- One sheet of a motor's rotor core. The finished pack is 14.5 mm long and turns at 9,900 rpm in a two-pole field.
- 1,450,000 sheets a year.
- Magnets: bore 17.4 mm round the rotor's axis.
- Shaft: journals of 2.02 mm, which the pack must pass, and a knurled seat of 2.15 mm that must grip it.
- Three coils at 120°, each wound round its own tooth by machine: 140 turns, 0.216 mm over the enamel, with a 0.2 mm liner in the slots.
- Commutator: a peg 0.8 mm wide, reaching 2.0 mm from the axis, enters the pack in line with one tooth and sets the timing.
- The pack has to hold together before it reaches the shaft.

The field in the rotor reverses with every half turn, about 164 cycles a second. A solid core would heat up with eddy currents, so I stamp 0.5 mm sheets of electrical steel.

The outside is 16.8 mm, for an air gap of 0.3 mm. Each tooth is 3.4 mm wide and spreads into a shoe that holds the coil in. The round-tipped shoes leave openings of about 2.1 mm for the winding wire. Inner corners have a 0.3 mm radius.

The bore is 2.10 mm: clear of the journals by 0.08 mm, and tight on the knurl by 0.05 mm. A groove 0.9 mm wide, on one tooth only, takes the commutator's peg.

Each tooth also has a half-sheared peg, 1.02 mm across and 0.2 mm high, with a 1.00 mm pit on the other side. The blanking punch pushes each sheet onto the last, peg in pit, so the pack is joined in the die. But with pegs on every sheet, each pack would also lock to the one before it, and the stack would never end. So one sheet in 29 differs: the first of each pack has three 1.00 mm holes, pierced right through, in place of its pegs and pits. It lies loose on the pack before, the next sheet's pegs grip in its holes, and finished packs leave the die. The program builds both sheets, and its result is the one with pegs and pits.

The part in build123d (millimetres):

```python
"""Lamination. A half-sheared peg on each tooth locks into the pit of the next sheet."""

import math
from build123d import *

CORE_D = 16.8
LAMINATION_T = 0.5
LAMINATION_BORE = 2.1
POLES = (0, 120, 240)
TOOTH_W, SLOT_FLOOR, SHOE_X, SHOE_TIP_R, SHOE_TIP_ANGLE, SLOT_CORNER_R = 3.4, 2.6, 6.7, 0.9, 45, 0.3
INTERLOCK_D, INTERLOCK_PRESS, INTERLOCK_H, INTERLOCK_R = 1, 0.02, 0.2, 5.5  # the die is larger than the punch, so the peg is tight in the pit
KEY_W = 0.9
KEY_REACH = 2.1
BASE_UP = (Align.CENTER, Align.CENTER, Align.MIN)


def polar(radius, degrees):
    return radius * math.cos(math.radians(degrees)), radius * math.sin(math.radians(degrees))


def around(radius, angles, z=0):
    """Places on a circle, each with its x pointing outward."""
    return [Location((*polar(radius, angle), z), (0, 0, angle)) for angle in angles]


def slot_side(cover=0, shoe_x=SHOE_X):
    """The corners from the slot's floor to the shoe's tip, beside the tooth on +x; cover is what lies on the iron."""
    half_w, r = TOOTH_W / 2 + cover, CORE_D / 2 - cover
    centre = Vector(polar(r - SHOE_TIP_R, SHOE_TIP_ANGLE))
    root = Vector((SLOT_FLOOR + cover - half_w * math.sin(math.radians(60))) * 2, half_w)
    neck = Vector(shoe_x, half_w)
    reach = neck - centre
    tangent = centre + reach.normalized().rotate(Axis.Z, -math.degrees(math.acos(SHOE_TIP_R / reach.length))) * SHOE_TIP_R
    return root, neck, tangent, Vector(polar(r, SHOE_TIP_ANGLE))


def core_outline(root, neck, tangent, rim):
    """Three teeth with round-tipped shoes, one of them on +x."""
    with BuildSketch() as outline:
        with BuildLine():
            for pole in POLES:
                at = lambda point, side=1, turn=0: Vector(point.X, side * point.Y).rotate(Axis.Z, pole + turn)
                ThreePointArc(at(rim, -1), polar(rim.length, pole), at(rim))
                for side in (1, -1):
                    TangentArc(at(tangent, side), at(rim, side), tangent=at(tangent - neck, side))
                    Polyline(at(tangent, side), at(neck, side), at(root, side))
                Line(at(root), at(root, -1, POLES[1]))
        make_face()
        corners = [end.rotate(Axis.Z, pole) for pole in POLES for point in (neck, root) for end in (point, Vector(point.X, -point.Y))]
        fillet([outline.vertices().sort_by_distance(corner)[0] for corner in corners], SLOT_CORNER_R)
    return outline.sketch


def key_grooves(angles, width=KEY_W, reach=KEY_REACH):
    with BuildSketch() as grooves:
        with Locations(around(0, angles)):
            Rectangle(reach, width, align=(Align.MIN, Align.CENTER))
    return grooves.sketch


def lamination_outline():
    with BuildSketch() as outline:
        add(core_outline(*slot_side()))
        Circle(LAMINATION_BORE / 2, mode=Mode.SUBTRACT)
        add(key_grooves(POLES[:1]), mode=Mode.SUBTRACT)
    return outline.sketch


with BuildPart() as lamination:
    extrude(lamination_outline(), LAMINATION_T, dir=(0, 0, 1))
    with Locations(around(INTERLOCK_R, POLES)):
        Cylinder((INTERLOCK_D + INTERLOCK_PRESS) / 2, LAMINATION_T + INTERLOCK_H, align=BASE_UP)
        Cylinder(INTERLOCK_D / 2, INTERLOCK_H, align=BASE_UP, mode=Mode.SUBTRACT)

# The first sheet of each pack: its holes take the next sheet's pegs, and nothing locks it to the pack before
with BuildPart() as first_lamination:
    extrude(lamination_outline(), LAMINATION_T, dir=(0, 0, 1))
    with Locations(around(INTERLOCK_R, POLES)):
        Cylinder(INTERLOCK_D / 2, LAMINATION_T, align=BASE_UP, mode=Mode.SUBTRACT)

result = lamination.part  # the other 28 sheets of a pack
```
